Everything that plugs into a milling robot arrives at one box on its base. This part is the box's outer face. It also carries a circuit board on its inside.

Datum: the middle of the box, x across and y up, seen from outside.
- Box: rectangular tube 300 × 200 mm, 5 mm wall, 10 mm outer corners, with a gasket 9 mm wide on its rim.
- Four M8 screws run through the box into the base at x ±134, y ±84.
- Sockets: two of M50 (62 mm flange, 60 mm nut), one of M25 (37 mm flange), one oil coupling of M16 (28 mm flange).
- Inside, the lines arrive from glands at: power (−95, 30), media (−85, −45), drain (−15, −60), data (65, 0).
- Board: 110 mm square, M3 fixings on a 100 mm square; its motor leads go straight to the data gland.
- An earth connection for M8.
- Hosed down daily. 300 needed each year.

Three sockets sit straight opposite their glands, so the thick lines run without a bend. The two M50 sockets are then 76 mm apart, which leaves 14 mm between their flanges.

The board takes the right half, centred at (65, 0) in front of the data gland, because the leads to that gland start on it. The M25 socket therefore moves to (−20, 55), clear of the board's edge at x = 10. The earth hole is at (40, 76), above the board.

The outline follows the box, so the gasket is covered all round. A flat plate with round holes is a laser job with no tooling. I take 5 mm of 6061-T6, anodised against the wet; the earth spot must be left bare. All the screw holes lie inside the gasket's line, so the heads go on with sealant.

CAD program (CadQuery, mm):

```python
"""Connector panel."""

import cadquery as cq


def corners(u0, u1, v0, v1):
    return [(u0, v0), (u1, v0), (u1, v1), (u0, v1)]


CLEAR = {3: 3.4, 4: 4.5, 5: 5.5, 6: 6.6, 8: 9, 10: 11, 12: 13.5, 16: 17.5}
BOX_SIZE = (300, 200)
BOX_WALL = 5
BOX_UP = 235
POWER_SOCKET, DATA_SOCKET, MEDIA_SOCKET, DRAIN_SOCKET = (-95, 30), (-20, 55), (-85, -45), (-15, -60)
BOX_BOLTS = corners(-134, 134, BOX_UP - 84, BOX_UP + 84)
PANEL_EARTH = (40, 76)
PANEL = 5
BOARD_AT = (65, 0)
BOARD_BOLTS = corners(-50, 50, -50, 50)
BOX_HOLES = [((y, z - BOX_UP), CLEAR[8]) for y, z in BOX_BOLTS]
PANEL_HOLES = [(POWER_SOCKET, 50.5), (DATA_SOCKET, 25.5), (MEDIA_SOCKET, 50.5), (DRAIN_SOCKET, 16.5), (PANEL_EARTH, CLEAR[8]), *BOX_HOLES,
               *(((BOARD_AT[0] + u, BOARD_AT[1] + v), 3.6) for u, v in BOARD_BOLTS)]

part = (
    cq.Workplane("XY")
    .box(*BOX_SIZE, PANEL, centered=(True, True, False))
    .edges("|Z")
    .fillet(2 * BOX_WALL)
)

for at, d in PANEL_HOLES:
    part = part.faces(">Z").workplane(origin=(0, 0, 0)).pushPoints([at]).hole(d)

result = part
```
